Needed: the side members of a jewelry box's lid frame, left and right, 6,000 a year in all.

Datum: the frame's rear outer corner.

- The frame is 128 mm from front to rear at its sides and 16 mm high, from the case's rim to the lid board.
- The rear rail is 9 mm thick and the front rail 8. Both stop 4 mm short of the frame's side face and are glued to this part.
- The lid board has a raised field 2 mm high that starts 8.4 mm in from the side face.
- The case below has its front corners cut off by 3.5 mm at 45 degrees; the lid should match.
- On the left, a plunger 2 mm across, 30 mm from the rear and 4 mm in from the side face, pushes up on the lower edge with up to 0.42 N each time the lid shuts. It needs a flat there.
- Indoor use.

One piece can serve both sides if its top and bottom are alike, so I keep the section symmetrical and turn the piece over for the other side. It is mahogany strip, 8 x 16 mm, sawn to 128 mm.

Rebates 8 mm long at the front and 9 at the rear take the other rails. They run through the full height and leave 4 mm lips that cover the rails' end grain. The front corner is chamfered by 3.5 mm to match the case. That leaves only 0.5 mm at the lip's tip, which the glued front rail backs up.

All long edges are rounded to 1 mm. The flat between them is 6 mm wide, and the plunger lands in its middle.

The model, in CadQuery:

```python
"""Side rail, as it lies on the left: front at -x, outer face at +y, lower edge at z = 0.

The origin is in the middle of its length and thickness; the frame's rear outer corner is at x = 64, y = 4.
"""

import cadquery as cq

CASE_D = 128
WALL, BACK_WALL = 8, 9
LIP = 4  # what a corner rebate leaves
CORNER, EASE = 3.5, 1  # chamfer of the front corners, radius on the edges of every strip
RAIL_H = 16


def strip(length, thickness, height, ease=EASE):
    """A straight strip on edge, along x."""
    return (
        cq.Workplane("XY")
        .box(length, thickness, height, centered=(True, True, False))
        .edges("|X")
        .fillet(ease)
    )


length = CASE_D
thickness = WALL
height = RAIL_H
front = WALL
back = BACK_WALL
corner = CORNER

part = strip(length, thickness, height)
for x, width in ((-length / 2, front), (length / 2, back)):
    rebate = cq.Workplane("XY").center(x, -LIP).rect(2 * width, thickness).extrude(height)
    part = part.cut(rebate)

chamfer = (
    cq.Workplane("XY")
    .center(-length / 2, thickness / 2)
    .polygon(4, 2 * corner)
    .extrude(height)
)

result = part.cut(chamfer)
```
